A drive chain hinges on this piece. It joins the two outer plates of a link and passes through the bush of the next link, which swings on it.

- Datum: mid-length, with distances along the axis to each side.
- Bush: reaches to 18.85 mm; bore 14.77 mm, narrowing to 14.71 mm at its ends. It must swing freely, 30 degrees at a time under load.
- Outer plates: from 19.05 to 23.85 mm, with 14.53 mm holes. The piece must not turn in them, and they must not work their way off.
- Nothing may reach beyond 26.7 mm.
- Pull: 26.7 kN in service, and no break below 160 kN.
- Joint wear of 0.76 mm, shared with the bush, must not reach soft steel.
- Oiled, in dust.
- 380,000 a year.

The pin needs a hard middle to wear on and soft ends that can be formed. Case-hardening steel 16MnCr5 gives both: the case is 0.7 mm deep, and the ends are kept out of it. Half of the 0.76 mm of wear stays well inside.

The blank is cropped and chamfered in a header, hardened, and ground centreless to 14.62 mm. That makes it 0.09 mm tight in the plates and leaves 0.09 mm of play at the bush's ends. In double shear, 160 kN puts 160,000 / (2 x 168) = 476 MPa on it, which the hardened pin can carry. Bending adds to this, so a pull test has to prove the breaking load.

Only 2.85 mm is free outside each plate, too little for a cotter. Both ends are spin-riveted in place instead, into heads 2.75 mm high, for 53.2 mm overall. Each head flares from the plate's face to a rounded rim 15.2 mm across, wider than the hole, then bevels to a 10 mm flat.

The model, in OpenSCAD:

```openscad
// Pin.

$fn = 96;

BUSH_LENGTH = 37.7;  // as extruded, 37.92 at most; the ends stand proud of the inner plates and leave a gap for oil
OUTER_T = 4.8;
SIDE_PLAY = 0.4;  // of the bush between the outer plates
PIN_D = 14.62;  // 14.63 at most; 0.09 tight in the outer plates, 0.09 of play in the pressed bush
PIN_LENGTH = 53.2;  // 53.4 at most
HEAD_D = 15.4;  // the head flares from the face of the plate to a rounded rim
HEAD_RIM_R = 0.5;
HEAD_FLAT_D = 10;
HEAD_BEVEL = 1;
OUTER_WIDTH = BUSH_LENGTH + SIDE_PLAY;
GRIP = OUTER_WIDTH + 2 * OUTER_T;

// Arc of radius r that rounds the convex corner b between a and c, counterclockwise
function rounded(a, b, c, r, steps = 24) =
    let (
        start = atan2(b.y - a.y, b.x - a.x) - 90,
        end = atan2(c.y - b.y, c.x - b.x) - 90,
        middle = (start + end) / 2,
        centre = b - r / cos((end - start) / 2) * [cos(middle), sin(middle)]
    )
    [for (i = [0:steps])
        let (angle = start + (end - start) * i / steps)
        centre + r * [cos(angle), sin(angle)]];

module half() {
    neck = [PIN_D / 2, GRIP / 2];
    rim = [HEAD_D / 2, PIN_LENGTH / 2 - HEAD_BEVEL];
    flat = [HEAD_FLAT_D / 2, PIN_LENGTH / 2];

    polygon(concat(
        [[0, 0], [PIN_D / 2, 0], neck],
        rounded(neck, rim, flat, HEAD_RIM_R),
        [flat, [0, PIN_LENGTH / 2]]
    ));
}

module pin() {
    rotate_extrude()
        union() {
            half();
            mirror([0, 1]) half();
        }
}

pin();
```
